Fingers and loose leads must stay out of the mesh between an arm's turntable gear and its pinion. From the turntable's axis and the top of a 4 mm aluminium plate, the gear's tips reach 107 mm and lie 7 to 19 mm up, the disc above it reaches 103 mm, and the pinion stands 122 mm out, 38 mm across and 18.5 mm high, above motor screws whose heads span 42.6 mm. What's wanted is a guard fixed to that plate, outdoors in sun and sand, which carries no load but the odd knock from a hand; two a year.

A guard with no load and two a year is a job for a filament printer. PETG stands the sun's heat better than PLA.

It's a block, 22 mm high and 62 wide, reaching out to 148 mm. Its inner side is cut to a radius of 109 mm, so it follows the gear with 2 mm of air. Over the full height, that cut would leave a slit of 109 - 103 = 6 mm between hood and disc, right over the mesh: a lead 2 or 3 mm thick would drop through, and a fingertip could touch teeth that lie only 3 mm below the hood's top, where ISO 13857 asks for 10 mm behind such a slit. So the cut stops under the top 2.4 mm of the block, which reach in to a radius of 104 mm. That leaves 0.6 mm of air above the gear and a slit of 104 - 103 = 1 mm beside the disc, behind which 2 mm would do. This lip lies over the gear, so the hood goes on after the turntable and comes off before it. A 44 mm pocket gives the pinion 3 mm all round and the screw heads 0.7, under a roof 2.4 thick that clears the pinion's top by 1.1 mm.

The block stays solid beside the pocket, which leaves room for two 2.3 mm holes, 11 deep. Thread-forming screws come up through the plate, so nothing sticks out on top for leads to catch on. Printed lying on its roof, the pocket opens upward and needs no supports.

The part in build123d (millimetres):

```python
"""Pinion hood."""

import math
from build123d import *

PILOT = {2.2: 1.7, 2.9: 2.3}  # for thread-forming screws
ADD = Mode.ADD
CUT = Mode.SUBTRACT
SKETCH_PLANES = {"x": (Plane.YZ, 1), "y": (Plane.XZ, -1), "z": (Plane.XY, 1)}
CENTRE = [(0, 0)]


def polar(r, angle):
    return r * math.cos(math.radians(angle)), r * math.sin(math.radians(angle))


def both(value):
    return -value, value


def outline(*corners):
    """A polygon; a third number at a corner is its radius."""
    with BuildSketch() as sketch:
        Polygon(*[c[:2] for c in corners], align=None)
        for x, y, r in (c for c in corners if len(c) == 3 and c[2]):
            fillet(sketch.vertices().sort_by_distance((x, y, 0))[0], r)
    return sketch.sketch


def rect(x0, x1, y0, y1, r=0):
    return outline((x0, y0, r), (x1, y0, r), (x1, y1, r), (x0, y1, r))


def discs(d, points=CENTRE):
    with BuildSketch() as sketch:
        with Locations(*points):
            Circle(d / 2)
    return sketch.sketch


def pad(sketch, start, end, along="z", mode=ADD):
    """Extrudes a sketch between two places on an axis. It is drawn in (y, z), (x, z) or (x, y)."""
    plane, sign = SKETCH_PLANES[along]
    extrude(plane.offset(sign * start).location * sketch, amount=abs(end - start), dir=plane.z_dir * math.copysign(1, sign * (end - start)), mode=mode)


def pocket(sketch, start, end, along="z"):
    pad(sketch, start, end, along, CUT)


def holes(d, points, start, end, along="z"):
    pocket(discs(d, points), start, end, along)


TURN_M = 2
TURN_TEETH = 105
TURN_PINION_TEETH = 17
DISC_D = 206  # the disc above the gear
TURN_MOTOR_ANGLE = 107
TURN_MOTOR = polar(TURN_M * (TURN_TEETH + TURN_PINION_TEETH) / 2, TURN_MOTOR_ANGLE)
HOOD_SCREWS, HOOD_H = [(130, y) for y in both(26)], 22  # along and across the line to the motor

# Keeps fingers and leads out of the turntable's mesh.
with BuildPart() as part:
    pad(rect(100, 148, *both(31), 6), 0, HOOD_H)
    holes(TURN_M * (TURN_TEETH + 2) + 4, CENTRE, 0, HOOD_H - 2.4)
    holes(DISC_D + 2, CENTRE, 0, HOOD_H)  # the roof reaches in over the teeth, to 1 mm from the disc
    holes(44, [(math.hypot(*TURN_MOTOR), 0)], 0, HOOD_H - 2.4)
    holes(PILOT[2.9], HOOD_SCREWS, 0, 11)

result = part.part
```
